Your piece dips into the ink, holds a little of it and guides the needles on the skin. The needles are a round group of three that runs in a 1 mm guide. They are fixed to a bar whose end needs a 4.1 mm passage and is pushed in from above. At the bottom of their stroke the points can be set from 26 to 32 mm beyond the grip's lower face, and some needle must show there at every setting.

The grip has an M6 x 0.5 thread 6.2 mm deep, then a 5.5 mm hole that ends at a flat shoulder 7 mm deep, with a 4.2 mm bore beyond. Ink must not creep into that thread. The artist has to see the points, and presses sideways with up to 10 N. No lead in the material. It is taken off for cleaning; 300 a year.

Lead-free brass, C260, answers the ink. It cuts less freely than leaded brass, but can still be turned. The piece stands 25.5 mm out of the grip, so at least half a millimetre of needle shows at the shortest setting.

The last 15 mm taper from 6 mm to 1.6 mm, so the artist sees the points. That leaves a 0.3 mm land round the 1 mm opening. The 1 mm guide is 10 mm long; above it the bore is 4.1 mm for the bar. Two 60 degree funnels, one at the mouth and one into the guide, lead the points in without catching.

Above the M6 thread a pilot 5.3 mm across and 2 mm long bottoms on the grip's shoulder before the thread runs out, and seals it from the ink. Where the thread enters the grip, 10 N x 25.5 mm over the root's 10.2 mm³ is 25 MPa.

A smooth outside would give inky fingers little hold to seat the pilot or to take the piece off. So a light knurl of 30 straight grooves runs from 14 to 19 mm above the point. The outside curves into the taper there, and at 14 mm lies 0.19 mm further in than at 19 mm. The knurling wheel is therefore swivelled 2 degrees, to lie along the curve: the grooves are 0.15 mm deep halfway up, and still 0.07 mm or more at their ends. The knurl is rolled before the bore is drilled, as the wall at 14 mm is only 0.76 mm thick; the grooves leave 0.69 mm of it.

CAD program (FreeCAD, mm):

```python
"""Tip. Its point is at z = 0, and the grip's lower face at z = TIP_L."""

from math import atan2, cos, radians, sin, tan

import FreeCAD as App
import Part
from FreeCAD import Vector

TIP_M = 6
LEAD_IN = {2.5: 0.3, 3: 0.4, 4: 0.5, 5: 0.5, 6: 0.35, 7: 0.6}
TIP_D = 6
TIP_L = 25.5
TIP_CONE = 15
TIP_BLEND = 40
TIP_END_D = 1.6
TIP_KNURL = (14, 19)  # rolled before the bore is drilled, with the wheel swivelled to lie along the blend
TIP_GROOVES, TIP_GROOVE_DEPTH = 30, 0.15  # the depth is that halfway up; the ends are shallower
TIP_SPIGOT = 7
TIP_PILOT_D = 5.3
TIP_PILOT_L = 2
TIP_BORE, TIP_THROAT, NEEDLE_D = 4.1, 10, 1  # passes the end of a standard needle bar, and guides its round liner of three needles
TIP_MOUTH, FUNNEL = 4.5, 60  # two funnels of this included angle lead the points into bore and throat


def funnel(wide, narrow):
    """The length of a funnel between two diameters."""
    return (wide - narrow) / 2 / tan(radians(FUNNEL / 2))


top = TIP_L + TIP_SPIGOT
slope = atan2((TIP_D - TIP_END_D) / 2, TIP_CONE)  # the cone's half angle
blend = TIP_BLEND * tan(slope / 2)  # from the cone's corner to each end of the blend


def on_blend(angle):
    """The point of the blend where the outside leans by this angle."""
    return Vector(TIP_D / 2 - TIP_BLEND * (1 - cos(angle)), 0, TIP_CONE + blend - TIP_BLEND * sin(angle))


# The knurl's grooves, as square bars with one edge inward, which lean as the outside does halfway up the knurl
middle = sum(TIP_KNURL) / 2
lean = (TIP_CONE + blend - middle) / TIP_BLEND
along = Vector(sin(lean), 0, cos(lean))
outward = Vector(cos(lean), 0, -sin(lean)) * TIP_GROOVE_DEPTH
sideways = Vector(0, TIP_GROOVE_DEPTH, 0)
length = TIP_KNURL[1] - TIP_KNURL[0]
start = Vector(TIP_D / 2 - TIP_BLEND * (1 - cos(lean)), 0, middle) - along * (length / 2)
square = Part.makePolygon([start + outward, start + sideways, start - outward, start - sideways, start + outward])
groove = Part.Face(square).extrude(along * length)
grooves = [groove.rotated(Vector(0, 0, 0), Vector(0, 0, 1), i * 360 / TIP_GROOVES) for i in range(TIP_GROOVES)]

cone = Part.makePolygon([
    Vector(NEEDLE_D / 2, 0, 0),
    Vector(TIP_END_D / 2, 0, 0),
    on_blend(slope),
])
arc = Part.Arc(on_blend(slope), on_blend(slope / 2), on_blend(0)).toShape()
rest = Part.makePolygon([
    on_blend(0),
    Vector(TIP_D / 2, 0, top - TIP_PILOT_L - LEAD_IN[TIP_M]),
    Vector(TIP_PILOT_D / 2, 0, top - TIP_PILOT_L),
    Vector(TIP_PILOT_D / 2, 0, top),
    Vector(TIP_MOUTH / 2, 0, top),
    Vector(TIP_BORE / 2, 0, top - funnel(TIP_MOUTH, TIP_BORE)),
    Vector(TIP_BORE / 2, 0, TIP_THROAT + funnel(TIP_BORE, NEEDLE_D)),
    Vector(NEEDLE_D / 2, 0, TIP_THROAT),
    Vector(NEEDLE_D / 2, 0, 0),
])
profile = Part.Face(Part.Wire(cone.Edges + [arc] + rest.Edges))

result = profile.revolve(Vector(0, 0, 0), Vector(0, 0, 1), 360).cut(grooves)
Part.show(result)
```
